A driverless tote carrier has a welded steel frame. On each side, one member must carry the rear axle plate between two upright posts.

- The posts are 38.1 mm square steel tube. The faces that look at each other are 497 mm apart.
- The axle plate, 12.7 mm thick and 170 mm wide along the member, lies under it. Its centre is 293 mm from the front post's face.
- The worst load is 2.3 kN upward through the plate, when the vehicle's loads leave over one side.
- The wheel must not move more than 0.5 mm from this member's bending.
- The finished frame is coated in an oven.
- 50 are needed a year.

This is a short beam with its load off centre. As a simple beam between the posts it sees 2,300 × 0.293 × 0.204 / 0.497 = 277 Nm.

I take S235 square tube, 38.1 mm with a 3.2 mm wall. It is as wide as the posts, so its ends land on their faces and are welded there, with the gaps at the rounded corners filled. The section modulus is about 4,310 mm³, which gives 64 MPa, and the bending under the load is about 0.3 mm.

Square saw cuts give its length of 497.1 mm. Welding closes both ends, so a 5.5 mm hole at mid-length, in one side wall, lets the hot air out during welding and in the coating oven. The hole is near the tube's neutral axis, where it costs hardly any strength.

The model, in FreeCAD:

```python
"""Wheel bearer."""

import FreeCAD as App
import Part
from FreeCAD import Vector

T_COVER = 1.9
T_LUG = 6.35
TUBE = 38.1
TUBE_WALL = 3.175
TUBE_R = 6.35
CLEAR = {3: 3.4, 4: 4.5, 5: 5.5, 6: 6.6, 8: 9, 10: 11}
LENGTH = 1700
FRONT_DEPTH = 65
INSET = T_COVER + T_LUG
END_Y = (INSET + TUBE / 2, LENGTH - INSET - TUBE / 2)
LANE_PITCH = 535
LANE_Y = [FRONT_DEPTH + 270 + k * LANE_PITCH for k in range(3)]
DIVIDE_Y = [y + LANE_PITCH / 2 for y in LANE_Y[:2]]
WHEEL_BEARER_L = END_Y[1] - DIVIDE_Y[1] - TUBE
BACK = Vector(0, 1, 0)


def rounded_bar(length, width, height, r):
    """Solid bar along x, about the origin, with its long edges rounded."""
    bar = Part.makeBox(length, width, height, Vector(-length / 2, -width / 2, -height / 2))
    long_edges = [e for e in bar.Edges if abs(e.BoundBox.XLength - length) < 0.01]
    return bar.makeFillet(r, long_edges)


def tube(length, height=TUBE, wall=TUBE_WALL, r=TUBE_R):
    """Hollow section along x, about the origin."""
    outer = rounded_bar(length, TUBE, height, r)
    # the bore runs out past both ends
    inner = rounded_bar(length + 2, TUBE - 2 * wall, height - 2 * wall, r - wall)
    return outer.cut(inner)


def wall_holes(shape, xs, way, d):
    """Holes through one wall of a tube."""
    # each drill starts on the tube's axis and leaves through the wall
    return shape.cut([Part.makeCylinder(d / 2, TUBE, Vector(x, 0, 0), way) for x in xs])


bearer = tube(WHEEL_BEARER_L)
bearer = wall_holes(bearer, [0], BACK, CLEAR[5])  # vent

result = bearer
Part.show(result)
```
